This is the handle by which a cook lifts and turns a round grill basket. It also carries the upper leaf. We make 100,000 a year.

From the disc's centre, x is negative toward the hand. The handle is welded on top of a hoop of 2.5 mm wire, 133.25 mm in centre-line radius, at y = ±14 on both sides. Fifteen thin wires will be welded across it between x = -116 and 116.

A clamping ring with an opening of 39 × 12.3 mm slides on it. The ring goes on from the disc end before welding, must run freely to x = -279, and must not come off beyond that.

The hand stays beyond x = -245 and centres near x = -360. A 0.75 mm soft skin will cover the wire beyond x = -263.5. Nothing may reach past x = -515. The load is 5 N of food at the centre, plus 3 N of basket centred 315 mm ahead of the hand.

A hairpin gives two legs to share the load and an open end for the ring. The moment at the hand is 5 × 0.36 + 3 × 0.315 = 2.74 N·m. Two 3.5 mm wires offer 8.4 mm³, so the stress is 325 MPa. Hard-drawn C9D wire yields at 550 MPa or more, which leaves room for a jerk.

- **Spine:** both legs run straight across the disc, 28 mm apart, and end 2 mm past the far weld.
- **Toward the hand:** they spread to 32 mm at a loop of 16 mm radius, which ends at about x = -429.
- **Finger waves:** one leg has three, at 26 mm pitch.
- **Guard:** a V at x = -301 widens the handle to 42.5 mm, or 44 mm with the skin. The ring's 39 mm opening stops there.

All bends lie in one plane and share the 16 mm radius, so a CNC wire bender makes the piece in one pass. It is chromed after welding.

The part in OpenSCAD (millimetres):

```openscad
// Long handle.

$fn = 96;

LENGTH = 565;
DISC_D = 270;  // over the ends of the wires
HANDLE_WIRE = 3.5;
DEBURR = 0.2;  // chamfer on cut wire ends
LEG_Y = 14;
NECK_X = -150;  // the legs are parallel as far as here
BEND_R = 16;
LOOP_ANGLE = 174;
WAVES = 3;
WAVE_PITCH = 26;
WAVE_DEPTH = 2;
FIRST_WAVE_RUN = 22;
GUARD = [-301, -25];  // the V-shaped guard is wider than the lock ring and stops it
GUARD_FOOT = [-278, -15.2];
GRIP_D = 5;
LOOP_X = DISC_D / 2 - LENGTH + GRIP_D / 2 + BEND_R;

// Half the length of a wire so far from the centre, which is cut in whole millimetres.
function reach(offset) = round(2 * sqrt(pow(DISC_D / 2, 2) - pow(offset, 2))) / 2;

LEG_END_X = reach(LEG_Y);

function direction(a) = [cos(a), sin(a)];
function heading(from, to) = atan2(to.y - from.y, to.x - from.x);

// Stations [point, heading] along an arc that leaves start at heading a; turn > 0 is to the left.
function arc(start, a, turn, radius) =
    let (n = ceil(abs(turn) * $fn / 360))
    [for (i = [0:n])
        let (b = a + turn * i / n)
        [start + sign(turn) * radius * [sin(b) - sin(a), cos(a) - cos(b)], b]];

// Stations of the rounded corners between the first and the last point.
function bent_line(points, radius) =
    [for (i = [1:len(points) - 2])
        let (
            corner = points[i],
            a = heading(points[i - 1], corner),
            b = heading(corner, points[i + 1]),
            turn = (b - a + 540) % 360 - 180,
            setback = radius * tan(abs(turn) / 2)
        )
        each arc(corner - setback * direction(a), a, turn, radius)];

function long_handle_path() =
    let (
        a0 = heading([NECK_X, LEG_Y], [LOOP_X, BEND_R]),  // heading into the loop
        a1 = a0 + LOOP_ANGLE,  // heading out of it
        loop = arc([LOOP_X, BEND_R], a0, LOOP_ANGLE, BEND_R),
        loop_end = loop[len(loop) - 1][0],
        first = loop_end + FIRST_WAVE_RUN * direction(a1),
        waves = [for (k = [0:2 * WAVES - 1])
            first + [k * WAVE_PITCH / 2, k % 2 * WAVE_DEPTH]]
    )
    concat(
        [[[LEG_END_X, LEG_Y], 180]],
        bent_line([[LEG_END_X, LEG_Y], [NECK_X, LEG_Y], [LOOP_X, BEND_R]], BEND_R),
        loop,
        bent_line(
            concat(
                [loop_end],
                waves,
                [GUARD, GUARD_FOOT, [NECK_X, -LEG_Y], [LEG_END_X, -LEG_Y]]
            ),
            BEND_R
        ),
        [[[LEG_END_X, -LEG_Y], 0]]
    );

// Circle of points around the wire, square to its heading.
function ring(point, a, r) =
    [for (j = [0:$fn - 1])
        let (t = 360 * j / $fn)
        [point.x - r * cos(t) * sin(a), point.y + r * cos(t) * cos(a), r * sin(t)]];

// Round wire along the stations of a path, with chamfered ends.
module wire(path, d, chamfer) {
    r = d / 2;
    n = $fn;
    start = path[0];
    end = path[len(path) - 1];
    rings = concat(
        [
            ring(start[0], start[1], r - chamfer),
            ring(start[0] + chamfer * direction(start[1]), start[1], r)
        ],
        [for (i = [1:len(path) - 2]) ring(path[i][0], path[i][1], r)],
        [
            ring(end[0] - chamfer * direction(end[1]), end[1], r),
            ring(end[0], end[1], r - chamfer)
        ]
    );
    last = len(rings) - 1;

    polyhedron(
        points = [for (circle_points = rings) each circle_points],
        faces = concat(
            [[for (j = [0:n - 1]) j]],
            [for (i = [0:last - 1], j = [0:n - 1])
                let (k = (j + 1) % n)
                [i * n + j, (i + 1) * n + j, (i + 1) * n + k, i * n + k]],
            [[for (j = [n - 1:-1:0]) last * n + j]]
        ),
        convexity = 10
    );
}

wire(long_handle_path(), HANDLE_WIRE, DEBURR);
```
